- One of two posts that carry the front of an equipment deck and a control box on a mobile robot. The same piece should fit left and right.
- Datum: lower edge of a vertical steel face, on the post's centre line. The face is 40 mm high, with M8 threads 11 and 29 mm up.
- A deck beam meets the same plane, with an M8 thread 134 mm up.
- A cross member between the posts has an M8 thread in its end, 189 mm up and 15 mm ahead of the plane. Its end face is 15 mm inboard of the centre line, and its top is 204 mm up.
- A front panel lies 30 mm ahead of the plane. Its M6 screws are 59 and 92 mm up and need some adjustment.
- Furniture passes 232 mm above the datum.
- About 50 N from the deck. Twenty a year.

With only 50 N to carry, adjustment decides the section, not strength. A 30 x 30 mm slotted profile in 6063-T6 fills the space between steel face and front panel. Its front slot takes the panel's nuts at any height between the M8 screws at 29 and 134 mm. Those screws cross the slot, so the nuts go in first.

The post is sawn to 204 mm, flush with the cross member's top. Three 9 mm holes run fore and aft, at 11, 29 and 134 mm. A fourth runs sideways at 189 mm. All go right through on the centre lines, so the piece fits either side.

M8 screws pass through the whole profile into the neighbours' threads, so the post needs no tapping. After drilling it is tumbled, which breaks the edges.

The part in build123d (millimetres):

```python
"""Front upright. z = 0 is the datum's height; the origin is on the profile's axis, so the steel face lies at y = 15."""

from build123d import *

TUBE_W = 30
TUBE_H = 40
FRAME_X, FRAME_Z = 123, 258
FRAME_IN = FRAME_X - TUBE_W / 2
FRAME_LOW = FRAME_Z - TUBE_H / 2
BOLT_PAIR = (-9, 9)
PROFILE, SLOT_W, SLOT_LIP, SLOT_DEPTH, CORE_D = 30, 8.2, 2.2, 9, 6.8
FRONT_UPRIGHT_TOP = 442
REAR_UPRIGHT_X = 88
REAR_UPRIGHT_TOP = 396
CROSS_BEAM_Z, CROSS_BEAM_HALF, REAR_MEMBER_HALF = 372, 188, 198
CLEAR = {3: 3.4, 4: 4.5, 5: 5.5, 6: 6.6, 8: 9}
X, Y, Z = Vector(1, 0, 0), Vector(0, 1, 0), Vector(0, 0, 1)
CUT = Mode.SUBTRACT


def both(size):
    return -size / 2, size / 2


def rod(d, start, way, length, mode=Mode.ADD):
    with Locations(Plane(start, z_dir=way)):
        Cylinder(d / 2, length, align=(Align.CENTER, Align.CENTER, Align.MIN), mode=mode)


def bore(d, start, way, depth):
    rod(d, start, way, depth, CUT)


def outline(points):
    """A sketch through (u, v) or (u, v, corner radius)."""
    with BuildSketch() as sketch:
        Polygon(*(p[:2] for p in points), align=None)
        for u, v, r in (p for p in points if len(p) == 3):
            fillet(sketch.vertices().sort_by_distance((u, v, 0))[0], r)
    return sketch.sketch


def prism(sketch, axis, span, mode=Mode.ADD):
    """Extrudes a sketch along X (drawn in y, z), Y (drawn in x, z) or Z (drawn in x, y)."""
    plane = Plane.YZ.offset(span[0]) if axis == X else Plane.XZ.offset(-span[0]) if axis == Y else Plane.XY.offset(span[0])
    extrude(plane * sketch, span[1] - span[0], dir=axis, mode=mode)


def profile_outline():
    half, lip = PROFILE / 2, PROFILE / 2 - SLOT_LIP
    slot = [(SLOT_W / 2, half), (SLOT_W / 2, lip), (8.25, lip), (8.25, 9.85), (4.4, half - SLOT_DEPTH)]
    quarter = [(half - 0.5, half - 0.5), (half - 1.6, half), *slot, *((-u, v) for u, v in slot[::-1]), (1.6 - half, half)]
    points = []
    for _ in range(4):
        points += quarter
        quarter = [(-v, u) for u, v in quarter]
    return points


def profile(span, cross_holes=(), tapped_ends=()):
    """Slotted profile along z; cross holes are (z, way), tapped ends (z, way)."""
    with BuildPart() as part:
        prism(outline(profile_outline()), Z, span)
        bore(CORE_D, (0, 0, span[0]), Z, span[1] - span[0])
        for z, way in cross_holes:
            bore(CLEAR[8], Vector(0, 0, z) - way * PROFILE / 2, way, PROFILE)
        for z, way in tapped_ends:
            bore(8, (0, 0, z), way, PROFILE_THREAD_L)
    return part.part


PROFILE_THREAD_L = 17
UPRIGHT_HOLES = [*((FRAME_Z + z - FRAME_LOW, Y) for z in BOLT_PAIR), (CROSS_BEAM_Z - FRAME_LOW, Y)]
PROFILES = {
    "front upright": ((0, FRONT_UPRIGHT_TOP - FRAME_LOW), [*UPRIGHT_HOLES, (FRONT_UPRIGHT_TOP - PROFILE / 2 - FRAME_LOW, X)], []),
    "rear upright": ((0, REAR_UPRIGHT_TOP - FRAME_LOW), UPRIGHT_HOLES, [(REAR_UPRIGHT_TOP - FRAME_LOW, -Z)]),
    "cross beam": (both(2 * CROSS_BEAM_HALF), [], []),
    "front beam": ((FRAME_IN, CROSS_BEAM_HALF), [], []),
    "front member": (both(2 * FRAME_IN), [], [(-FRAME_IN, Z), (FRAME_IN, -Z)]),
    "rear member": (both(2 * REAR_MEMBER_HALF), [(-REAR_UPRIGHT_X, X), (REAR_UPRIGHT_X, X)], []),
}

result = profile(*PROFILES['front upright'])
```
